Two short arms carry a vibrating beam ahead of a screed's hood. This part joins each arm to the hood's front wall.

Measured from the arm's axis:

- The hood's wall is 3 mm sheet, upright from 40 mm below to 35 mm above. There it bends back, with a 6 mm outer radius, into the hood's top at 41 mm. It has four 9 mm holes, 53 mm to each side and 19 mm above and below.
- The arm is a box section, 80 mm wide and 70 mm high with a 3 mm wall. It meets this part squarely.
- M8 bolts go in from the arm's side, with hexagon heads 13 mm across flats.
- The load hangs 190 mm ahead of the hood: 0.55 kN of weight and up to 0.3 kN of shaking at 50 Hz.

The arm must come off for repair. The yearly need is 120.

Load and lever give (0.55 + 0.3) × 190 = 162 N m. Across the 38 mm between bolt rows, that is 2.1 kN in each upper bolt.

The bolts sit 13 mm outside the arm's sides, so the flange bends there. At 8 mm thick it sees 2.1 kN × 13 mm over a 38 mm width, which is 67 MPa. That is modest, as it should be for a load that repeats fifty times a second. The same 13 mm leaves room for a socket beside the weld.

The outline is 130 × 76 mm. That leaves 7.5 mm of steel beyond the holes at the sides and keeps the flange below the hood's top. Its upper 3 mm stand over the bend, up to 0.8 mm clear of the sheet. That does no harm, since the flat wall backs the flange for 16 mm above the upper bolts' centres. It is a flat laser-cut blank of S355, welded to the arm and powder-coated with it.

The model, in build123d:

```python
"""Arm flange. The arm's axis lies at x = 0, z = 587; the hood's wall is at y = 0 and the arm starts at y = -8."""

from build123d import *

ARM_BOLTS, ARM_FLANGE_T = [(x, z) for x in (-53, 53) for z in (568, 606)], 8
FRONT = Plane.XZ
CUT = Mode.SUBTRACT


def polygon(corners):
    """A face through corners (u, v) or (u, v, radius)."""
    face = Face(Wire.make_polygon([c[:2] for c in corners]))
    for u, v, radius in (c for c in corners if len(c) == 3 and c[2]):
        face = face.fillet_2d(radius, [face.vertices().sort_by_distance((u, v, 0))[0]])
    return face


def outline(*corners, mode=Mode.ADD):
    add(polygon(corners), mode=mode)


def rect(u0, v0, u1, v1, radius=0, mode=Mode.ADD):
    outline((u0, v0, radius), (u1, v0, radius), (u1, v1, radius), (u0, v1, radius), mode=mode)


def holes(d, *centres):
    with Locations(*centres):
        Circle(d / 2, mode=CUT)


with BuildPart() as part:
    with BuildSketch(FRONT):
        rect(-65, 549, 65, 625, 6)
        holes(9, *ARM_BOLTS)
    extrude(amount=ARM_FLANGE_T)

result = part.part
```
